- Job: the barrel of a double-acting air cylinder in a robot gripper's clamp, at 5 to 6 bar.
- Thrust: at least 600 N at 5 bar.
- Both ends: a cover with a spigot that enters the tube by 7 mm, is 0.06 mm smaller than the bore, and carries an O-ring. Four M5 tie screws on a 50 mm circle pull the covers together.
- Piston: 13 mm long, with a rubber seal and a wear band. It starts 1 mm from the front spigot and travels 64.6 mm.
- Fitting: seals enter from both ends by hand, and mustn't be cut.
- Room: 64 mm across.
- Surroundings: weld spatter and workshop air, 10 to 45 °C.
- Number: 24 a year.

A 40 mm bore gives 1,257 mm² x 0.5 N/mm² = 628 N. The length adds up from its contents: two spigots at 7 mm, 1 mm of clearance, 13 mm of piston and 64.6 mm of travel make 92.6, so the tube is 93 mm.

At 58 mm outside, the wall is thick enough to hold the tie screws. Their 5.5 mm holes leave 2.25 mm toward the bore, 1.5 mm at the mouths, and 1.25 mm outside, and the screws are shielded from spatter. Pressure hardly matters: 0.6 N/mm² x 20 mm on the 3.5 mm left beside a hole is 3.4 MPa.

The tube is turned and fine-bored from 6061 stock tube, then anodised, which gives the piston's seal a hard surface. The long holes are drilled from both ends.

Each mouth opens at 20° over 2 mm, to 41.5 mm, so the O-rings slide in without being cut. Twelve shallow flutes run along the outside, which is painted.

The model, in build123d:

```python
"""Cylinder tube."""

from math import cos, radians, tan
from build123d import *

CLEARANCE = {4: 4.5, 5: 5.5, 6: 6.6, 8: 9, 10: 11}
BORE, TUBE_D, TUBE_LONG, RIBS, RIB_R, RIB_DEEP = 40, 58, 93, 12, 3, 0.8
TIE_CIRCLE = 50
TUBE_LEAD_IN, TUBE_LEAD_ANGLE = 2, 20  # the mouth is wider than the rings that enter it
TUBE_MOUTH = round(BORE + 2 * TUBE_LEAD_IN * tan(radians(TUBE_LEAD_ANGLE)), 2)


def four(x, y):
    return [(i * x, j * y) for i in (-1, 1) for j in (-1, 1)]


def turned(profile):
    """Revolves a profile of (diameter, z) points in the open part."""
    with BuildSketch(Plane.XZ) as section:
        Polygon(*[(d / 2, z) for d, z in profile], align=None)
    revolve(section.sketch, axis=Axis.Z)


TIES = four(*[TIE_CIRCLE / 2 * cos(radians(45))] * 2)

with BuildPart() as tube:
    turned([(TUBE_MOUTH, 0), (TUBE_D, 0), (TUBE_D, TUBE_LONG), (TUBE_MOUTH, TUBE_LONG), (BORE, TUBE_LONG - TUBE_LEAD_IN), (BORE, TUBE_LEAD_IN)])
    with BuildSketch():
        with PolarLocations(TUBE_D / 2 + RIB_R - RIB_DEEP, RIBS):
            Circle(RIB_R)
        with Locations(*TIES):
            Circle(CLEARANCE[5] / 2)
    extrude(amount=TUBE_LONG, mode=Mode.SUBTRACT)

result = tube.part
```
